The outer bearing of a cart's drive axle needs a closed end that holds the bearing in place and keeps its grease in.

Measured outward along the axle, from the bearing's outer face:

- The housing's flat end lies at 5 mm. It is about 182 mm across, with a bore of 140 mm H7 and six M8 threads, 20 mm deep, on a 162 mm circle. Above the axle, the housing's foot juts out over the cap as far as 32 mm; it is hollowed to 190 mm across, centred on the axle.
- A turning locknut, 98 mm across, reaches 14 mm, and the axle's end 17 mm.
- The bearing's outer ring has a face from 121 to 137 mm diameter; only this may be touched.
- A frame wall stands at 67 mm. It has a 70 mm hole on the axis, through which the nipple is reached.

The axle can push outward with 29 kN. Grease goes in through a nipple M10 x 1, reached from outside along the axis. Dust and chips surround the cap. Plan for 240 a year.

Everything here is round and centred, so the cap is turned from C45 and blackened. Spigot and cup are cut in one chucking and run true to each other.

The spigot is 139.95 mm across and 5 mm long, so it reaches the bearing as the flange meets the housing. Its bore of 126 mm lets it press only on the outer ring and clears the 98 mm locknut. The cup goes 16 mm deeper than the flange's face, so its floor lies 21 mm from the bearing. That is 4 mm beyond the axle's end, which comes closer than the nut.

The flange is 180 mm across and 30 mm thick, which leaves a 14 mm floor for the nipple's thread in the middle. Six 9 mm holes take the M8 screws. A push of 29 kN is 4.8 kN a screw, against about 21 kN of proof load in class 8.8. The outer edge and the spigot have 1 mm chamfers.

CAD program (build123d, mm):

```python
"""Blind cap. z runs outward from the flange's face on the housing, which lies 5 mm outward of the bearing's outer face."""

import math
from build123d import *

CLEAR = {3: 3.2, 4: 4.5, 5: 5.5, 6: 6.6, 8: 9, 10: 11, 12: 13.5, 16: 17.5, 20: 22}  # clearance holes by thread
LEAD_IN = 1
ROLLER_OD = 140
ROLLER_W = 33
HOUSING_SHOULDER = 28
BARREL_W = 66  # from the housing's inner end to its flat end, which lies short of the foot's, so that the locknut stands out for its hook spanner
CAP_D, CAP_T, CAP_CUP, CAP_PCD, CAP_BORE, CAP_SCREWS = 180, 30, 16, 162, 126, 6  # the cup covers the locknut
BLIND_SPIGOT = BARREL_W - HOUSING_SHOULDER - ROLLER_W
NIPPLE_THREAD = 10


def circle_of(diameter, count, start=0):
    """Holes evenly spaced on a pitch circle."""
    turns = [math.radians(start + 360 * k / count) for k in range(count)]
    return [(diameter / 2 * math.cos(a), diameter / 2 * math.sin(a)) for a in turns]


def half_section(*corners):
    """What is revolved about z, from its (radius, z) corners."""
    with BuildSketch(Plane.XZ) as section:
        Polygon(*corners, align=None)
    return section.sketch


def rims(part, *where):
    """The round edges about z at the given (diameter, z)."""
    return [e for e in part.edges().filter_by(GeomType.CIRCLE) if math.hypot(e.arc_center.X, e.arc_center.Y) < 0.01
            and any(abs(2 * e.radius - d) < 0.2 and abs(e.arc_center.Z - z) < 0.01 for d, z in where)]


CAP_HOLES = circle_of(CAP_PCD, CAP_SCREWS)
CAP_SPIGOT = ROLLER_OD - 0.05


def bearing_cap(spigot):
    with BuildPart() as cap:
        revolve(half_section((0, CAP_CUP), (CAP_BORE / 2, CAP_CUP), (CAP_BORE / 2, -spigot), (CAP_SPIGOT / 2, -spigot), (CAP_SPIGOT / 2, 0),
                             (CAP_D / 2, 0), (CAP_D / 2, CAP_T), (0, CAP_T)), Axis.Z)
        chamfer(rims(cap, (CAP_SPIGOT, -spigot), (CAP_D, CAP_T)), LEAD_IN)
        with Locations(*CAP_HOLES):
            Hole(CLEAR[8] / 2)
    return cap.part


with BuildPart() as cap:
    add(bearing_cap(BLIND_SPIGOT))
    Hole(NIPPLE_THREAD / 2)  # tapped M10 x 1

result = cap.part
```
